The stator of an oil-cooled drum motor needs a stationary housing that is also the middle of the beam on which the drum is carried. It is 225 mm long, and each end receives a 174 mm flange with a 138 mm spigot, 4 mm long, and four M6 screws on a 160 mm circle, at 45° to the vertical. The steel stator, 135 mm across and 125 mm long, starts 50 mm from the front end, and its coil ends are 126 mm across; it must stay fast up to 130 °C against 20 N m, while horizontal belt pull bends the beam with 328 N m, oil drops from above, and a scoop sweeps round at 91 mm from the axis. Yearly need: 3,000.

Holding a hot steel core in a light housing is the hard part here. I cast the housing in A356 round a sand core, in a metal die, and have it heat-treated to T6 before it is turned.

The seat is bored 0.25 mm under the stator's 135 mm and shrunk on at 180 °C. At 130 °C the aluminium has outgrown the steel by about 135 × 110 × 0.000011 = 0.16 mm, so 0.09 mm of grip is left. At room temperature the hoop stress is at most 72,000 × 0.25 / 135 = 133 N/mm². A 5 mm hole at mid-length takes a pin into the core as a second lock.

Ahead of the seat the bore is 136 mm, so the stator enters freely. Behind it a 131 mm bore forms the stop and still clears the coil ends.

Four windows, above and below, let oil reach the coil ends and run out. With a horizontal pull they lie where bending is least. The 5.5 mm wall there sees only about 4 N/mm². The 174 mm flanges pass the scoop with 4 mm to spare.

The model, in build123d:

```python
"""Motor housing. Z runs along its axis from the front end, and Y points up."""

import math
from build123d import *

GEARBOX_DRAFT = 2
STATOR_D = 135
STACK_L = 125
COIL_ROOM = 50
MOTOR_L = STACK_L + 2 * COIL_ROOM
MOTOR_D, STATOR_STOP_D, MOTOR_FLANGE_DRAFT = 147, 131, 5
MOTOR_SHRINK = 0.25  # the housing drops over the stator at 180 C, and is still 0.1 tight at 130 C
MOTOR_FLANGE_D = 174
MOTOR_FLANGE_T = 15
MOTOR_SCREW_CIRCLE = 160
MOTOR_SCREWS = 4
REGISTER_D = 138
REGISTER_L = 4
WINDOW_W, WINDOW_L, WINDOW_AT = 36, 24, 34
STATOR_PIN = (5, 10)
STATOR_PIN_AT = COIL_ROOM + STACK_L / 2
MOTOR_SCREW = (6, 25, 10, 6, 5)
UP = (Align.CENTER, Align.CENTER, Align.MIN)


def tan(degrees):
    return math.tan(math.radians(degrees))


def outline(*corners, plane=Plane.XZ):
    """A closed outline, as a rule the half section (radius, z) of a round piece. A third number rounds that corner."""
    with BuildSketch(plane) as shape:
        Polygon(*[corner[:2] for corner in corners], align=None)
        for u, v, radius in (corner for corner in corners if len(corner) == 3):
            fillet(shape.vertices().sort_by_distance((u, v))[0], radius)
    return shape.sketch


def bore(diameter, start, end, at=(0, 0)):
    """Takes a round hole along Z out of the piece that is being built."""
    with Locations((*at, min(start, end))):
        Cylinder(diameter / 2, abs(end - start), align=UP, mode=Mode.SUBTRACT)


def motor_housing_waist():
    """The cast outside between the backs of the two flanges."""
    r, flange = MOTOR_D / 2, MOTOR_FLANGE_D / 2
    root = MOTOR_FLANGE_T + (flange - r) * tan(MOTOR_FLANGE_DRAFT)
    return [(flange, MOTOR_FLANGE_T), (r, root, 3), (r, MOTOR_L - root, 3), (flange, MOTOR_L - MOTOR_FLANGE_T)]


def motor_windows():
    """Oil reaches the coil ends through these, above and below."""
    with BuildPart() as windows:
        with BuildSketch(Plane.XZ.offset(MOTOR_D / 2 + 1)), Locations((0, WINDOW_AT), (0, MOTOR_L - WINDOW_AT)):
            RectangleRounded(WINDOW_W, WINDOW_L, 5)
        extrude(amount=-WINDOW_L, taper=GEARBOX_DRAFT)
        mirror(about=Plane.XZ)
    return windows.part


flange, register, seat, recess = MOTOR_FLANGE_D / 2, REGISTER_D / 2, (STATOR_D - MOTOR_SHRINK) / 2, REGISTER_L + 1
entry, stop = STATOR_D / 2 + 0.5, STATOR_STOP_D / 2
end = [(register, recess), (register, 0.5), (register + 0.5, 0), (flange - 0.5, 0), (flange, 0.5)]
with BuildPart() as housing:
    revolve(outline(
        *end, *motor_housing_waist(), *[(r, MOTOR_L - z) for r, z in end[::-1]], (stop, MOTOR_L - recess),
        (stop, COIL_ROOM + STACK_L), (seat, COIL_ROOM + STACK_L), (seat, COIL_ROOM), (entry, COIL_ROOM - 2), (entry, recess)), Axis.Z)
    add(motor_windows(), mode=Mode.SUBTRACT)
    with PolarLocations(MOTOR_SCREW_CIRCLE / 2, MOTOR_SCREWS, 45):
        bore(MOTOR_SCREW[0], 0, MOTOR_L)
    with Locations(Plane.XZ * Pos(0, STATOR_PIN_AT)):
        bore(STATOR_PIN[0], 0, flange)

result = housing.part
```
